Please stiffen the corner where a tractor's track slide meets its wheel leg. The slide is a 120 mm square tube, and it butts square against an upright plate that carries the leg.

Take the corner under the slide as datum. The upright plate runs down 225 mm from there. Along the slide, the sleeve's parts come as close as 126 mm to the plate when the track is narrowest.

The wheel stands outside the plate and pushes up with 10.7 kN, 405 mm from it, so this corner is pulled open. Tree tops pass beneath, so the part should hang no lower than it must. It lives in mud and spray. Two per machine, 20 a year.

The corner opens under load, so the stiffener works in tension and a flat plate in the slide's middle plane is enough. I laser-cut it from 10 mm S355.

It runs 120 mm along the slide, which leaves 6 mm to the sleeve's parts at the narrowest track. It goes 200 mm down the upright plate, where length costs nothing but headroom. The long edge slopes, so the plate rises away from the trees toward the middle. Both tips are cut blunt, 15 mm wide, because a sharp point would burn away in welding.

The inner corner is clipped at 45°, 15 mm along each edge. The weld between slide and upright plate lies there, a bead about 8 mm wide, and would hold a square corner off both.

The wheel's moment is 10.7 kN × 0.405 m = 4.3 kN m. Suppose the gusset took it all, pivoting about the slide's top, 220 mm above its own middle. It would pull the plate level with 20 kN. The gusset itself pulls along its slope, 60° from level, so it carries 20 kN / cos 60° = 40 kN. The narrowest section, from the clipped corner to the long edge, is 99 × 10 mm, so the stress is 40 MPa, which leaves plenty for bumps.

The part in build123d (millimetres):

```python
"""Gusset."""

from build123d import *

LUG_T = 10


def outline(points, plane=Plane.XY):
    """A closed sketch through (x, y) corners; a third number rounds that corner."""
    with BuildSketch() as sketch:
        clockwise = sum(a[0] * b[1] - a[1] * b[0] for a, b in zip(points, points[1:] + points[:1])) < 0
        Polygon(*[p[:2] for p in (points[::-1] if clockwise else points)], align=None)
        for x, y, *radius in points:
            if radius:
                fillet(sketch.vertices().sort_by_distance((x, y, 0))[0], radius[0])
    return plane * sketch.sketch


def plate(points, thick, plane=Plane.XY, mode=Mode.ADD):
    extrude(outline(points, plane), amount=thick, dir=plane.z_dir, mode=mode)


with BuildPart() as gusset:
    plate([(15, 0), (120, 0), (120, -15), (15, -200), (0, -200), (0, -15)], LUG_T)  # the clipped corner clears the weld between slide and upright plate

result = gusset.part
```
